The last piece of a rescue buoy's water jet squeezes the flow into a jet and closes the pod's stern. From 12.3 L/s we want a jet of about 10 m/s, and no 12 mm finger may get in.

Datum: rear face of the guide-vane flange, z = 0, aft positive, in mm.
- Six M4 x 55 screws on a 100 circle clamp this piece to the flange, which is 111 across. Their threads run from z = -43 to -51.
- Guide-vane duct: 59 inside, ends at z = 14 with a centring collar, 61.8 outside, up to z = 16. Its hub's tip ends at z = 24.5.
- Pod shroud: rear edge 140.6 across at z = 12.
- Pressure inside is up to 40 kPa.

The buoy gets stood on its stern, in sand and salt water. Volume: 3,000 a year.

A 10 m/s jet from 12.3 L/s needs 1,230 mm² of clear outlet. I take a 45 mm outlet, 1,590 mm², less four guard bars that are 2.2 mm wide at the end. About 1,240 mm² stays open, and the gaps are at most 7.3 mm.

- PA6-GF30, injection moulded, forms nozzle, bars and outer cap in one piece, drawn apart along the axis. The bars are thinner upstream, so that the mould releases them.
- A socket of 62.1 mm fits over the duct's collar and centres the nozzle.
- Six wells reach down to the flange. Their 2.5 mm floors put the screws' tips at z = -52.5, past the full length of thread, and the heads deep inside.
- The outer rim starts at z = 12.2, 0.2 mm behind the shroud, so the clamping force stays off the shroud's rear edge. It goes through the wells and the end of the duct, which the cap also meets without a gap, at z = 14 and z = 16. The rim tapers from 140.6 to 124 mm at the stern.

The model, in build123d:

```python
"""Nozzle cap. Here z runs aft from the pod's front edge, so the brief's datum, the flange's rear face, lies at z = 223."""

import math
from build123d import *

POD_L = 255
SHROUD = [(63, 187), (69.8, 217), (70.3, 235)]  # radius, z
CAP_R = 62
PUMP_WALL = 3
PILOT_L = 2
POST_R = 50
STATOR_Z = 220
POSTS = 6
WAIST_R = 29.4
STATOR_END = 237
OUTLET_R = 22.5
GUARD_BARS = 4
GUARD_PITCH = 9.5
CAP_WALL = 2.5


def tan(angle):
    return math.tan(math.radians(angle))


def rounded(corners, grow=0):
    """A face with the (x, y, radius) corners, made larger all round by grow."""
    with BuildSketch(mode=Mode.PRIVATE) as sketch:
        area = sum(a[0] * b[1] - a[1] * b[0] for a, b in zip(corners, corners[1:] + corners[:1]))
        Polygon(*[c[:2] for c in (corners if area > 0 else corners[::-1])], align=None)
        for x, y, radius in corners:
            if radius:
                fillet(sketch.vertices().sort_by_distance((x, y, 0))[0], radius)
    return grown(sketch.sketch.face(), grow)


def grown(face, by):
    return Face(face.outer_wire().offset_2d(by)) if by else face


def prism(face, start, end, draft=0):
    """The face, drawn from height start to end; it narrows on the way by the draft."""
    face = face if face.normal_at().Z * (end - start) > 0 else -face
    with BuildPart() as solid:
        extrude(face.moved(Pos(0, 0, start)), amount=abs(end - start), taper=draft)
    return solid.part


def turned(*profile):
    """A body of revolution about z from (radius, z) or (radius, z, corner radius) points."""
    with BuildPart() as solid:
        revolve(Plane.XZ * rounded([(*p, 0)[:3] for p in profile]), axis=Axis.Z)
    return solid.part


def pin(d, start, end, draft=0):
    """A round pin of diameter d at height start, which narrows toward end by the draft."""
    return turned((0, start), (d / 2, start), (d / 2 - abs(end - start) * tan(draft), end), (0, end))


def around(count, radius, z=0, start=0):
    """Places evenly spaced about the z axis, each with its x axis pointing out."""
    return [Rot(0, 0, start + k * 360 / count) * Pos(radius, 0, z) for k in range(count)]


def along_y(face, front, rear):
    """A face in x and z, drawn along y from -front to -rear."""
    return prism(face, front, rear).moved(Rot(90, 0, 0))


NOZZLE_SEAT = STATOR_Z + PUMP_WALL + CAP_WALL

rim, z, w, floor = SHROUD[-1][0], SHROUD[-1][1] + 0.2, CAP_WALL, STATOR_END + PILOT_L + 1.5
with BuildPart() as cap:
    add(turned((rim, z), (CAP_R, POD_L, 1.5), (CAP_R - 4, POD_L, 1), (CAP_R - 5, floor, 1.5), (WAIST_R + w + 0.4, floor, 2), (OUTLET_R + w, POD_L), (OUTLET_R, POD_L), (OUTLET_R + 0.1, POD_L - 2),
               (WAIST_R + 0.1, STATOR_END + PILOT_L), (WAIST_R + 1.65, STATOR_END + PILOT_L), (WAIST_R + 1.65, STATOR_END), (CAP_R - 5 + w, STATOR_END, 2), (CAP_R - 4.2 + w - 0.4, POD_L - 5), (CAP_R - 0.6, POD_L - 5), (rim - w - 0.2, z)))
    # Screw wells and the outlet's guard bars
    add([at * pin(12, 0, floor - STATOR_Z - PUMP_WALL - 1, -0.6) for at in around(POSTS, POST_R, STATOR_Z + PUMP_WALL)])
    add([at * turned((0, -4), (2.25, -4), (2.25, 0), (3.8, 0), (4, 19), (0, 19)) for at in around(POSTS, POST_R, NOZZLE_SEAT)], mode=Mode.SUBTRACT)
    with BuildPart():
        with GridLocations(GUARD_PITCH, 0, GUARD_BARS, 1):
            add(along_y(rounded([(x, h, 0) for x, h in ((-0.6, POD_L - 6), (0.6, POD_L - 6), (1.1, POD_L), (-1.1, POD_L))]), -30, 30))
        add(turned((0, POD_L - 7), (OUTLET_R + 3.6, POD_L - 7), (OUTLET_R + 1, POD_L), (0, POD_L)), mode=Mode.INTERSECT)

result = cap.part
```
